The middle housing section of a car's steering servo carries its motor, angle sensor and gears. 20,000 a year; dust, damp. Datum: housing centre, z up from the heads of its screws, which stand 0.15 below its bottom, mm.

- Housing sections above and below: seams z 11.2 and 4.2, outline 40.5×20.5; four 2 mm screws at (±17.7, ±7.8).
- Motor at (−6.51, 0): 16×12, face z 13.2, nose 5×0.8; on a 10 mm circle, M1.6 screws at 115° and 295°, locating hole 1.5 at 195°.
- Sensor at (10.7, 0): 10 square, top z 12.3, bush 4×2, shaft 3; screws y ±6.7.
- Bearing above it: bore 6, inner ring 7, z 15.65–18.65; 150 N sideways, 245 N while the output is on its stop.
- Pin bush 5×1.25 at (0.96, 2.25), from z 13.2; its gear sweeps 13.3 diameter.
- Pin carrier on z 14.3: holes 1.55 at (−11.15, 1.24), (−9.91, −3.39); 1.6 screws (−16.4, ±3.2).
- Output lug: radius 5.35–7, 16° wide, z 13.45–15.65, rising by up to 0.2; stop it at ±100° from +x against 0.86 N m.
- Cable's rubber strain relief in the section below, at the +x end: 7.6 wide about y 0, top z 4.32, to be squeezed to 4.2.
- Hold down a board, top z 2.4.

Every axis of the servo stands on this piece, so it must not grow with damp. I mould it in glass-filled PBT, with 1° of draft; 20,000 a year pays for the tool.

One deck does most of the work. Its top is at z 14.3, and the motor's pocket leaves 1.1 mm of it above the motor. A 1.4 mm peg enters the motor's locating hole, so the motor fits one way round.

The bearing's post is 5.99 mm, so the ring slides on. Its foot narrows to 7 mm at the shoulder, which keeps it off the outer ring. The sensor's shaft passes through the post. On the stop the bearing's 245 N acts 1.5 mm above the shoulder, where the hollow post has a section modulus of 18.8 mm³: 245 × 1.5/18.8 = 20 MPa, which this PBT bears easily.

The lug runs in a track that ends at ±108°, because half the lug takes 8°. At stall it presses with 0.86/0.0062 = 139 N on at least 1.65 × 1.75 mm, or 48 MPa. Posts raised to z 15.4 give it that height.

A lip of 0.8 × 0.8 mm overlaps the lower seam, and small ribs reach down to 0.15 mm above the board, so it can't lift further.

The part in CadQuery (millimetres):

```python
"""Middle case."""

from math import cos, radians, sin, sqrt, tan
import cadquery as cq

UP = (True, True, False)


def polar(origin, radius, angle):
    return origin[0] + radius * cos(radians(angle)), origin[1] + radius * sin(radians(angle))


class Gear:
    def __init__(self, module, teeth, shift):
        self.module = module
        self.teeth = teeth
        self.shift = shift

    @property
    def pitch_r(self):
        return self.module * self.teeth / 2

    @property
    def tip_r(self):
        return self.pitch_r + self.module * (1 + self.shift)


LENGTH = 40.5
WIDTH = 20.5
CORNER_R = 1.5
DRAFT = 1.0
LOW_SEAM, HIGH_SEAM = 4.2, 11.2
SEAM_BREAK = 0.12
INSIDE_R = 0.35
WALL = 1.0
COVER_WALL = 0.9
LIP_T, LIP_H, LIP_PLAY = 0.8, 0.8, 0.05
CEILING_Z, DECK_Z, DECK_TOP = 12.3, 13.2, 14.3  # the deck's underside, the floor of the motor's pocket in it, and its top
LEAD_IN = 0.3
SCREW_X, SCREW_Y = 17.7, 7.8
SCREWS = [(i * SCREW_X, j * SCREW_Y) for i in (1, -1) for j in (1, -1)]
SCREW_CLEAR_D = 2.3
SCREW_POST_R, CORNER_POST_R = 2.05, 3.05
SHIFT = 0.4
MOTOR_PINION, WHEEL_1 = Gear(0.3, 9, SHIFT), Gear(0.3, 43, -SHIFT)
PINION_3, WHEEL_4 = Gear(0.4, 11, SHIFT), Gear(0.4, 39, -SHIFT)
OUTPUT = (10.7, 0.0)
CENTRE = polar(OUTPUT, PINION_3.pitch_r + WHEEL_4.pitch_r, 167)
MOTOR = (CENTRE[0] - sqrt((MOTOR_PINION.pitch_r + WHEEL_1.pitch_r) ** 2 - CENTRE[1] ** 2), 0.0)
STOP_TRAVEL = 100
BUSH_PRESS = 0.03
DECK_BUSH_D = 5.0
BEARING_BORE = 6.0
BEARING_B = 3.0
POST_D = BEARING_BORE - 0.01
INNER_RING_D = 7.0
LOW_BEARING_Z = 15.65
STOP_ANGLE = 16
TRACK_INNER_R, TRACK_OUTER_R, TRACK_Z, TRACK_END = 5.1, 7.25, 13.2, STOP_TRAVEL + STOP_ANGLE / 2
STOP_POST_R, STOP_POST_ANGLE, STOP_POST_Z = 7.8, 28, 15.4
MOTOR_D = 16.0
MOTOR_PLAY = 0.2
MOTOR_NOSE_D = 5.0
MOTOR_PCD = 10.0
MOTOR_SCREW_ANGLE = 115
MOTOR_SCREW_D = 1.6
MOTOR_SCREWS = [polar(MOTOR, MOTOR_PCD / 2, MOTOR_SCREW_ANGLE + a) for a in (0, 180)]
MOTOR_KEY_D, MOTOR_KEY_L, MOTOR_KEY_ANGLE = 1.5, 0.8, 195  # a peg under the deck enters a hole in the motor's face, one way round only
BRIDGE_FOOT_T = 0.9
WHEEL_1_ROOM_R = WHEEL_1.tip_r + 0.25
PEG_D, PEGS = 1.5, [polar(MOTOR, 4.8, a) for a in (165, 225)]
BRIDGE_SCREWS = [(-16.4, y) for y in (3.2, -3.2)]
SMALL_SCREW_D, SMALL_SCREW_L, SMALL_PILOT_D = 1.6, 4.0, 1.35  # thread-forming, for bridge and potentiometer
POT_W, POT_H, POT_BUSH_D, POT_BUSH_L = 10.0, 5.0, 4.0, 2.0
POT_SHAFT_D = 3.0
POT_EAR_Y, POT_EAR_T = 6.7, 0.8
POT_Z = CEILING_Z - POT_H
BOARD_Z, BOARD_T, BOARD_PLAY = 1.6, 0.8, 0.15  # the board's underside, its thickness, and the gap between it and the ribs
BOARD_CLAMPS = [(x, j * 8.8) for x in (1.5, 12.5) for j in (1, -1)]
RELIEF_BARB_W = 7.6


def lean(height):
    """What the draft takes off a wall over this height."""
    return height * tan(radians(DRAFT))


def level(z):
    """A workplane at height z."""
    return cq.Workplane("XY", origin=(0, 0, z))


def plan(inset, z, post_r):
    """The outline of the case, set in by inset, at height z, less the four screw corners."""
    a, b = LENGTH / 2 - inset, WIDTH / 2 - inset
    x, y = SCREW_X - post_r, SCREW_Y - post_r
    mid_x, mid_y = polar((SCREW_X, SCREW_Y), post_r, 225)
    return (
        level(z)
        .moveTo(a, -y)
        .lineTo(a, y)
        .lineTo(SCREW_X, y)
        .threePointArc((mid_x, mid_y), (x, SCREW_Y))
        .lineTo(x, b)
        .lineTo(-x, b)
        .lineTo(-x, SCREW_Y)
        .threePointArc((-mid_x, mid_y), (-SCREW_X, y))
        .lineTo(-a, y)
        .lineTo(-a, -y)
        .lineTo(-SCREW_X, -y)
        .threePointArc((-mid_x, -mid_y), (-x, -SCREW_Y))
        .lineTo(-x, -b)
        .lineTo(x, -b)
        .lineTo(x, -SCREW_Y)
        .threePointArc((mid_x, -mid_y), (SCREW_X, -y))
        .close()
    )


def rounded(points, length, width, radius):
    """Rectangles with rounded corners, centred on the points."""
    return cq.Sketch().push(points).rect(length, width).reset().vertices().fillet(radius).reset()


def sector(centre, radius, start, end, z, inner_r):
    middle = (start + end) / 2
    return (
        level(z)
        .moveTo(*polar(centre, inner_r, start))
        .lineTo(*polar(centre, radius, start))
        .threePointArc(polar(centre, radius, middle), polar(centre, radius, end))
        .lineTo(*polar(centre, inner_r, end))
        .threePointArc(polar(centre, inner_r, middle), polar(centre, inner_r, start))
        .close()
    )


def cones(points, z, low_r, high_r, height):
    """Upright cones that stand on the points at height z."""
    cone = cq.Solid.makeCone(low_r, high_r, height)
    return level(z).pushPoints(points).eachpoint(lambda loc: cone.moved(loc))


BAND_INSET = lean(HIGH_SEAM - LOW_SEAM)
LIP_INSET = BAND_INSET + COVER_WALL + LIP_PLAY
ROOM_INSET = LIP_INSET + LIP_T
LIP_Z = LOW_SEAM - LIP_H

case = (
    level(HIGH_SEAM)
    .placeSketch(rounded([(0, 0)], LENGTH, WIDTH, CORNER_R))
    .extrude(LOW_SEAM - HIGH_SEAM, taper=DRAFT)
    .faces("<Z or >Z")
    .edges()
    .chamfer(SEAM_BREAK)
)

# The gear deck rises inside the top case
deck = (
    plan(WALL + LIP_PLAY, HIGH_SEAM, SCREW_POST_R + 2 * LIP_PLAY)
    .extrude(DECK_TOP - HIGH_SEAM, taper=DRAFT)
    .faces(">Z")
    .edges()
    .chamfer(0.3)
)
lip = plan(LIP_INSET, LOW_SEAM, CORNER_POST_R + 0.2).extrude(-LIP_H)
room = (
    plan(ROOM_INSET, LIP_Z, CORNER_POST_R)
    .extrude(CEILING_Z - LIP_Z, taper=DRAFT)
    .faces(">Z")
    .edges()
    .fillet(INSIDE_R)
)
case = case.union(deck).union(lip).cut(room)

# the lip stops short of the strain relief
case = case.cut(
    cq.Workplane("XY", origin=(LENGTH / 2, 0, LIP_Z)).box(6, RELIEF_BARB_W + 0.4, LIP_H, centered=UP)
)
clamp_z = BOARD_Z + BOARD_T + BOARD_PLAY
case = case.union(level(clamp_z).pushPoints(BOARD_CLAMPS).box(2, 0.7, LIP_Z - clamp_z, centered=UP))

# Motor pocket, with the peg that clocks the motor
case = (
    case.cut(level(DECK_Z).pushPoints([MOTOR]).circle((MOTOR_D + MOTOR_PLAY) / 2).extrude(-2))
    .cut(cones([MOTOR], DECK_Z, MOTOR_NOSE_D / 2 + LEAD_IN, MOTOR_NOSE_D / 2, LEAD_IN))
    .copyWorkplane(level(DECK_TOP))
    .pushPoints([MOTOR])
    .hole(MOTOR_NOSE_D + 0.05, 2)
    .pushPoints(MOTOR_SCREWS)
    .hole(MOTOR_SCREW_D + 0.2, 2)
)
key = (
    level(DECK_Z)
    .pushPoints([polar(MOTOR, MOTOR_PCD / 2, MOTOR_KEY_ANGLE)])
    .circle(MOTOR_KEY_D / 2 - 0.05)
    .extrude(-MOTOR_KEY_L)
    .faces("<Z")
    .edges()
    .chamfer(LEAD_IN)
)
case = case.union(key)

# Pegs and screw bosses for the bridge
pegs = (
    level(DECK_TOP)
    .pushPoints(PEGS)
    .circle(PEG_D / 2)
    .extrude(BRIDGE_FOOT_T + LEAD_IN)
    .faces(">Z")
    .edges()
    .chamfer(LEAD_IN)
)
bridge_bosses = (
    level(CEILING_Z)
    .placeSketch(rounded([(x - 0.5, y) for x, y in BRIDGE_SCREWS], 4.3, 3.4, 0.8))
    .extrude(-2.4)
)
case = (
    case.union(pegs)
    .union(bridge_bosses)
    .copyWorkplane(level(DECK_TOP))
    .pushPoints(BRIDGE_SCREWS)
    .cskHole(SMALL_PILOT_D, SMALL_SCREW_D + 0.2, 90, SMALL_SCREW_L - BRIDGE_FOOT_T + 0.6)
)

# The centre pin's lower bush stands on a ledge beside the motor's pocket
bush_r = (DECK_BUSH_D - BUSH_PRESS) / 2
case = case.cut(level(DECK_TOP).pushPoints([CENTRE]).circle(bush_r).extrude(DECK_Z - DECK_TOP)).cut(
    cones([CENTRE], DECK_TOP - 0.12, bush_r, DECK_BUSH_D / 2 + 0.1, 0.12)
)

# Post for the lower bearing, and the stop's track between its two ends
boss = (
    level(DECK_TOP)
    .pushPoints([OUTPUT])
    .circle(POST_D / 2)
    .extrude(LOW_BEARING_Z + BEARING_B - 0.1 - DECK_TOP)
    .faces(">Z")
    .edges()
    .chamfer(LEAD_IN)
    .union(cones([OUTPUT], DECK_TOP, INNER_RING_D / 2 + 0.7, INNER_RING_D / 2, LOW_BEARING_Z - DECK_TOP))
)
for start in (TRACK_END, -TRACK_END - STOP_POST_ANGLE):
    boss = boss.union(
        sector(OUTPUT, STOP_POST_R, start, start + STOP_POST_ANGLE, DECK_TOP, POST_D / 2).extrude(STOP_POST_Z - DECK_TOP)
    )
boss = boss.cut(level(DECK_TOP).pushPoints([CENTRE]).circle(WHEEL_1_ROOM_R).extrude(2))
track = sector(OUTPUT, TRACK_OUTER_R, -TRACK_END, TRACK_END, TRACK_Z, TRACK_INNER_R).extrude(DECK_TOP - TRACK_Z)
case = (
    case.union(boss)
    .cut(track)
    .cut(level(CEILING_Z).pushPoints([OUTPUT]).circle(POT_BUSH_D / 2 + 0.025).extrude(POT_BUSH_L + 0.2))
    .cut(cones([OUTPUT], CEILING_Z, POT_BUSH_D / 2 + LEAD_IN, POT_BUSH_D / 2, LEAD_IN))
    .cut(cones([OUTPUT], CEILING_Z, POT_SHAFT_D / 2 + 0.28, POT_SHAFT_D / 2 + 0.15, 7))
)

# The potentiometer sits between two screw bosses
boss_y = (POT_W + 0.3 + 3.9) / 2
pot_bosses = (
    level(POT_Z + POT_EAR_T)
    .placeSketch(rounded([(OUTPUT[0], boss_y), (OUTPUT[0], -boss_y)], 3.4, 3.9, 0.5))
    .extrude(POT_H - POT_EAR_T, taper=-DRAFT)
)
pot_pilots = (
    level(POT_Z)
    .pushPoints([(OUTPUT[0], POT_EAR_Y), (OUTPUT[0], -POT_EAR_Y)])
    .circle(SMALL_PILOT_D / 2)
    .extrude(SMALL_SCREW_L + 0.8)
)
case = case.union(pot_bosses).cut(pot_pilots)

case = case.cut(
    cones(
        SCREWS,
        LOW_SEAM,
        SCREW_CLEAR_D / 2 + BAND_INSET / 2,
        SCREW_CLEAR_D / 2 - BAND_INSET / 2,
        HIGH_SEAM - LOW_SEAM,
    )
)

result = case
```
